Twelve iron teeth close into the ring-shaped core of a servo motor, and each is a stack of 0.5 mm sheets; this is the sheet that ends a stack. Radii are from the motor's axis. The ring fits a 72 mm frame bore with 0.06 mm of interference and surrounds a 35 mm rotor. The sheet behind carries two round pegs, 1.2 mm across and 0.25 mm high, on the tooth's centre line at 22 and 32.5 mm, and nothing may stand out of the free face. A key 2 mm wide reaches in to 35 mm on the centre line of one tooth. The gap's field is about 0.9 T over each tooth's 9.4 mm share of the bore, reversing at up to 333 Hz, and the coil wants all the slot it can get. Yearly need: 240,000.

The reversing field calls for thin electrical steel, M400-50A, and 240,000 a year for a stamping die.

Where the sheet behind has pegs, this one has two plain 1.2 mm holes. They take the pegs, and because this sheet has none of its own, its stack doesn't lock onto the one stamped before it.

The tooth is 5.6 mm wide, so it carries 0.9 × 9.4 / 5.6 = 1.5 T; narrower would push the steel toward saturation, wider would take room from the coil. Its tip spreads to 7.8 mm to gather the field. The slot's floor is flat, 31.5 mm out as measured along the centre line, which leaves a yoke of 4.4 mm beside the tooth and 3.4 mm at the joint with the next one.

The bore is 36 mm, half a millimetre off the rotor. A rib of 0.6 mm radius on one flank and a groove of 0.62 mm on the other line each tooth up with the next. All sheets have the key's notch, so any tooth can take the key.

The part in FreeCAD (millimetres):

```python
"""End lamination. Pierced in place of the dimples, so that one stack parts from the next."""

import math
import FreeCAD as App
import Part
from FreeCAD import Vector

SIDE = 80
HALF = SIDE / 2
TEETH = 12
SHEET_T = 0.5
CORE_SEAT_D, CORE_BORE = 72, 36  # the frame's bore, H6, and the core's own
CORE_D = CORE_SEAT_D + 0.06  # the frame is shrunk over the core; when it is hot, the key takes the torque
CORE_KEY_W = 2
TOOTH_W, TIP_W, TIP_Y, NECK_Y, SLOT_Y = 5.6, 7.8, 18.5, 19.6, 31.5
KEY_AT, KEY_R = 34.3, 0.6  # rib and groove between neighbouring segments
DIMPLE_D = 1.2
DIMPLE_AT = (22, 32.5)


def polar(radius, angle):
    return radius * math.cos(math.radians(angle)), radius * math.sin(math.radians(angle))


def both_sides(points):
    """Corners of the right half, followed by their mirror images."""
    return points + [(-x, *rest) for x, *rest in reversed(points) if x]


def slope(angle):
    return math.tan(math.radians(angle))


def figure(corners):
    """A sheet through corners (x, y), rounded where a radius follows."""
    ring = [Vector(c[0], c[1], 0) for c in corners]
    sheet = Part.Face(Part.makePolygon(ring + ring[:1])).extrude(Vector(0, 0, SHEET_T))
    for x, y, radius in (c for c in corners if len(c) == 3):
        middle = Vector(x, y, SHEET_T / 2)
        sheet = sheet.makeFillet(radius, [e for e in sheet.Edges if (e.CenterOfMass - middle).Length < 1e-4])
    return sheet


def disc(radius, x=0, y=0):
    return Part.makeCylinder(radius, SHEET_T, Vector(x, y, 0))


SECTOR = 180 / TEETH
TOOTH = [(TIP_W / 2, TIP_Y), (TOOTH_W / 2, NECK_Y, 0.5), (TOOTH_W / 2, SLOT_Y, 0.3), (SLOT_Y * slope(SECTOR), SLOT_Y)]


def segment():
    """One tooth with its share of the yoke: a rib on the left, a groove on the right, the key's notch in its back."""
    sheet = figure(both_sides([(TIP_W / 2, CORE_BORE / 2 - 1), *TOOTH, (HALF * slope(SECTOR), HALF)]))
    sheet = sheet.common(disc(CORE_D / 2))
    sheet = sheet.cut(disc(CORE_BORE / 2))
    sheet = sheet.fuse(disc(KEY_R, *polar(KEY_AT, 90 + SECTOR))).removeSplitter()
    sheet = sheet.cut(disc(KEY_R + 0.02, *polar(KEY_AT, 90 - SECTOR)))
    width = CORE_KEY_W + 0.04
    notch = Part.makeBox(width, CORE_KEY_W, SHEET_T, Vector(-width / 2, CORE_SEAT_D / 2 - CORE_KEY_W / 2, 0))
    notch = notch.makeFillet(0.2, [e for e in notch.Edges if e.BoundBox.ZLength > SHEET_T / 2])
    return sheet.cut(notch)


DIMPLES = [(0, y) for y in DIMPLE_AT]

lamination = segment()
for x, y in DIMPLES:
    lamination = lamination.cut(disc(DIMPLE_D / 2, x, y))

result = lamination.removeSplitter()
Part.show(result)
```
